Closes the lower end of a grapple's hydraulic cylinder, joins it to the eye that it swings on, and stops the piston.

Distances are from the eye's pin axis, along the cylinder.

- Eye: a flat at 34 mm, 80 mm long and 32 mm wide.
- Barrel: starts at 52 mm, 63 mm bore, 75 mm outside.
- Oil port: 8 mm, in the barrel's wall at 80 mm. It must stay open to the piston at the end of the stroke.
- Piston: its lower face must stop at 98 mm. Below it the rod's tail reaches 32 mm further, with a 36 mm hexagon nut that must touch nothing.
- Pressure up to 210 bar; on the rod's side, round the 35 mm rod, the oil then presses the piston onto the stop with 45 kN.
- Sealed for life, two to a grapple, 400 a year.

The cap is one turned piece of S355, which welds well to eye and barrel.

Its foot is 75 mm across and 18 mm thick, and fills the space from the flat to the barrel. A spigot of 62.9 mm, 12 mm long, centres the barrel. The 3 mm chamfer at the joint is half of the weld's groove.

From there a ring rises to 64 mm above the flat, where the piston stops. It is 58 mm outside, so oil can pass round it from the port, and 44 mm inside, clear of the nut's 41.6 mm corners. Its floor lies 4 mm below the rod's tail.

An 8 mm hole crosses the ring level with the port and lets oil in under the piston while it sits on the stop.

At that hole the ring has 1,010 mm² left: 45,000 / 1,010 = 45 MPa.

The model, in FreeCAD:

```python
"""Base cap. Its foot lies on z = 0, the eye's flat, 34 mm from the pin axis; z runs toward the piston."""

import FreeCAD as App
import Part
from FreeCAD import Vector

FRONT = Vector(0, -1, 0)
BORE = 63
STROKE = 123
LEAD_IN, PILOT_PLAY = 1, 0.1  # chamfers, and the clearance of spigots on the diameter
EYE_FLAT = 34
CAP_H = 18
CAP_SPIGOT = 12
BARREL_D, BARREL_Z, BARREL_L = 75, EYE_FLAT + CAP_H, 270
GLAND_IN = 56
GLAND_Z = BARREL_Z + BARREL_L
PISTON_L = 45
PISTON_Z = GLAND_Z - GLAND_IN - STROKE - PISTON_L
STOP_D, STOP_BORE, STOP_H, STOP_FLOOR = 58, 44, PISTON_Z - EYE_FLAT, 28  # the piston bottoms on this ring of the cap, clear of its nut
PORTS_Z, OIL_WAY = (80, 272), 8  # on opposite sides of the barrel
SPIGOT_R = (BORE - PILOT_PLAY) / 2

# Half section as (radius, z), with its chamfers
BASE_CAP = [
    (0, 0),
    (BARREL_D / 2 - 3, 0),
    (BARREL_D / 2, 3),
    (BARREL_D / 2, CAP_H - 3),
    (BARREL_D / 2 - 3, CAP_H),
    (SPIGOT_R, CAP_H),
    (SPIGOT_R, CAP_H + CAP_SPIGOT - LEAD_IN),
    (SPIGOT_R - LEAD_IN, CAP_H + CAP_SPIGOT),
    (STOP_D / 2, CAP_H + CAP_SPIGOT),
    (STOP_D / 2, STOP_H - 0.5),
    (STOP_D / 2 - 0.5, STOP_H),
    (STOP_BORE / 2 + 0.5, STOP_H),
    (STOP_BORE / 2, STOP_H - 0.5),
    (STOP_BORE / 2, STOP_FLOOR),
    (0, STOP_FLOOR),
    (0, 0),
]

section = Part.Face(Part.makePolygon([Vector(r, 0, z) for r, z in BASE_CAP]))
piece = section.revolve(Vector(0, 0, 0), Vector(0, 0, 1), 360)

# let the oil in behind the piston
oil_way = Part.makeCylinder(OIL_WAY / 2, STOP_D + 2, Vector(0, STOP_D / 2 + 1, PORTS_Z[0] - EYE_FLAT), FRONT)

result = piece.cut(oil_way)
Part.show(result)
```
